A small servo motor turns at up to 16,000 rpm, stalls at 2.2 mN m and reverses constantly; its pinion has to start the gear train. The shaft is 1.0 mm across with a flat 0.375 from its axis, and measured from the motor's front boss the flat runs from 0.1 to 2.3 mm. The wheel to be driven has 34 teeth of module 0.3, shifted -0.4 and thinned by 0.05 for backlash, lies between 0.8 and 1.6 mm at 6.6 mm centres, and floats by 0.2; round the pinion is a fixed pocket 4.2 mm across, with its roof at 2.5. Yearly need: 50,000.

At 6.6 mm centres the pinion gets 2 x 6.6 / 0.3 - 34 = 10 teeth. A +0.4 shift matches the wheel and thickens the roots. The tips are then 3.84 mm across and clear the pocket by nearly 0.2 mm.

The tooth force is only 2.2 / 1.5 = 1.5 N, so brass C360 is strong enough. It turns, broaches and hobs easily at this size.

The bore copies the flatted shaft. It is 0.992 mm across for a light 0.008 press, and the flat carries the torque through every reversal, so the press only has to keep the pinion from sliding. The 2.2 mm length uses the whole flat for grip and covers the wheel wherever it floats. A small countersink at the motor's end lets the shaft start straight. Between bore and tooth root 0.75 mm of brass remains.

CAD program (CadQuery, mm):

```python
"""Motor pinion. z = 0 is its end away from the motor, 2.3 mm from the motor's boss; z runs toward the motor."""

import math
import cadquery as cq


class Gear:
    """Involute spur teeth."""

    module, pressure = 0.3, 20

    def __init__(self, teeth, shift, backlash=0):
        self.teeth, self.shift, self.backlash = teeth, shift, backlash

    @property
    def pitch_d(self):
        return self.module * self.teeth

    @property
    def tip_d(self):
        return self.pitch_d + 2 * self.module * (1 + self.shift)

    @property
    def root_d(self):
        return self.pitch_d - 2 * self.module * (1.25 - self.shift)

    @property
    def base_d(self):
        return self.pitch_d * math.cos(math.radians(self.pressure))

    def flank(self, d):
        """The point at diameter d on the upper flank of the tooth that stands on +x."""
        pressure, roll = math.radians(self.pressure), math.acos(min(self.base_d / d, 1))
        thickness = self.module * (math.pi / 2 + 2 * self.shift * math.tan(pressure)) - self.backlash
        angle = thickness / self.pitch_d + math.tan(pressure) - pressure - math.tan(roll) + roll
        return d / 2 * math.cos(angle), d / 2 * math.sin(angle)


SHIFT = 0.4
MOTOR_PINION = Gear(10, SHIFT)
TOOTH_BREAK = 0.1
MOTOR_PINION_L = 2.2
MOTOR_SHAFT_D = 1
MOTOR_FLAT_X, MOTOR_PRESS = 0.375, 0.008  # the shaft's flat, from the axis
MOTOR_PINION_BORE = MOTOR_SHAFT_D - MOTOR_PRESS


def toothed_body(gear, length):
    """A gear's solid, with a tooth on +x."""
    tip_d, start_d = gear.tip_d, max(gear.base_d, gear.root_d - 0.02)
    upper = [gear.flank(start_d + (tip_d - start_d) * (k / 5) ** 1.5) for k in range(6)]
    lower = [(x, -y) for x, y in upper]
    x, y = upper[0]
    tooth = (
        cq.Workplane("XY")
        .spline(lower)
        .threePointArc((tip_d / 2, 0), upper[-1])
        .spline(upper[-2::-1], includeCurrent=True)
        .lineTo(0.8 * x, 0.8 * y)
        .lineTo(0.8 * x, -0.8 * y)
        .close()
        .extrude(length)
    )
    body = cq.Workplane("XY").circle(gear.root_d / 2).extrude(length)
    for k in range(gear.teeth):
        body = body.union(tooth.rotate((0, 0, 0), (0, 0, 1), 360 / gear.teeth * k))
    return body


bore_r = MOTOR_PINION_BORE / 2
flat_y = math.sqrt(bore_r**2 - MOTOR_FLAT_X**2)
bore = (
    cq.Workplane("XY")
    .moveTo(MOTOR_FLAT_X, -flat_y)
    .threePointArc((-bore_r, 0), (MOTOR_FLAT_X, flat_y))
    .close()
    .extrude(MOTOR_PINION_L)
)

lead_r = (MOTOR_SHAFT_D + TOOTH_BREAK) / 2
lead_h = lead_r - MOTOR_FLAT_X
lead_in = cq.Workplane(
    obj=cq.Solid.makeCone(MOTOR_FLAT_X, lead_r, lead_h, pnt=cq.Vector(0, 0, MOTOR_PINION_L - lead_h))
)

result = toothed_body(MOTOR_PINION, MOTOR_PINION_L).cut(bore).cut(lead_in)
```
